- Holds the ball on which a gas strut pushes a hinged lid open. One is needed on each side of the lid: 400 a year.
- Datum: the plane of two pads under the lid, and the point midway between them. "Down" is away from the lid.
- Pads: 6 mm thick, each with an M4 thread, 44 mm to each side of the midpoint. The lid's skin lies 6 mm above the datum plane.
- Ball: centre 3 mm down and 2 mm to the inner side of the line through the threads. Its M6 stud points inward; the seat is 9 mm from the ball's centre, and a lock nut goes behind.
- The strut is 15 mm thick. It swings in the plane through the ball, from 14 degrees below the lid's plane, over one pad, to 118 degrees.
- Load: 230 N on the ball, when somebody leans on the open lid.
- Solvent vapour.

The ball must sit only 3 mm below the pads, yet the strut has to sweep past. A plain angle under the ball would stand in its way, so I make a bridge: an upright web beside the strut, with a folded foot at each end.

A 20 mm wide ear in the middle reaches up between the pads to carry the stud. It stops 1 mm short of the lid's skin. The feet are only 2.5 mm thick, so the shut strut clears them and their screws.

At the ear's edge the web is 11 × 2.5 mm. Half the load on 34 mm gives 115 × 34/50 = 78 MPa. With the twist and side bending from the ball's offset it stays under 150 MPa, and stainless 304 yields at about 205 MPa.

The piece is laser-cut from one sheet, and each foot is folded separately because the ear stands between them. It is symmetrical, so one bracket serves both sides.

The part in build123d (millimetres):

```python
"""Lid bracket. A bridge between two pads, whose faces are z = 0; its ear holds the ball close under the lid's top.

z points down, away from the lid, and x to the lid's outer side. The ball's centre is at x = 0, and the screws are at x = 2.
"""

from build123d import *

LID_TOP_T = 5
PAD_T = 6
BALL_RISE = 9
BRACKET_T = 2.5
BRACKET_TOE = 8
BRACKET_SCREWS = (2, 10)
LID_BALL = (-80, -14)  # above the line from the strut's foot to the hinge, so that the struts always lift
BRIDGE_SCREWS, BRIDGE_H, BRIDGE_FOOT, BRIDGE_EAR = 44, 16, 16, (10, 8)  # the lid's bracket
CLEAR_M4 = 4.5
CLEAR_M6 = 6.4
SIDES = (-1, 1)


def strip(outside, thickness, radius):
    """Section of a bent sheet, from the corners of its outer face, which turn to the left."""
    outer = [Vector(p) for p in outside]
    normals = [Vector(a.Y - b.Y, b.X - a.X).normalized() for a, b in zip(outer, outer[1:])]
    inner = [p + (m + n) * thickness / (1 + m.dot(n)) for p, m, n in zip(outer, normals[:1] + normals, normals + normals[-1:])]
    sides = [[(p.X, p.Y, r)[:3 if 0 < k < len(side) - 1 else 2] for k, p in enumerate(side)] for side, r in ((outer, radius + thickness), (inner[::-1], radius))]
    return outline(*sides[0], *sides[1])


def outline(*points):
    """A face from corners (x, y) or (x, y, radius), anticlockwise."""
    with BuildSketch() as face:
        Polygon(*[p[:2] for p in points], align=None)
        for x, y, radius in (p for p in points if len(p) == 3):
            fillet(face.vertices().sort_by_distance((x, y, 0))[0], radius)
    return face.sketch


def facing(at, way, x_dir=None):
    """A place whose z axis points the given way."""
    return Plane(at, x_dir=x_dir, z_dir=way).location


HEEL, BRIDGE_BALL = -BALL_RISE - BRACKET_T, -LID_BALL[1] - LID_TOP_T - PAD_T

half, edge, ear, tip = BRIDGE_SCREWS + BRIDGE_FOOT / 2, 2 * BRACKET_T, BRIDGE_EAR[0], BRIDGE_BALL - BRIDGE_EAR[1]
with BuildPart() as bracket:
    with BuildSketch(Plane.YZ.offset(HEEL)):
        add(outline((-half, edge), (-ear, edge, 2), (-ear, tip, 6), (ear, tip, 6), (ear, edge, 2), (half, edge), (half, BRIDGE_H, 4), (-half, BRIDGE_H, 4)))
    extrude(amount=BRACKET_T)
    with BuildSketch(*[Plane.XZ.offset(side * BRIDGE_SCREWS) for side in SIDES]):
        add(strip([(HEEL, edge + 1), (HEEL, 0), (BRACKET_TOE, 0)], BRACKET_T, BRACKET_T))
    extrude(amount=BRIDGE_FOOT / 2, both=True)
    fillet(bracket.edges().filter_by(Axis.Z).group_by(Axis.X)[-1], 4)
    with Locations(*[(BRACKET_SCREWS[0], side * BRIDGE_SCREWS) for side in SIDES]):
        Hole(CLEAR_M4 / 2)
    with Locations(facing((0, 0, BRIDGE_BALL), (1, 0, 0))):
        Hole(CLEAR_M6 / 2)

result = bracket.part
```
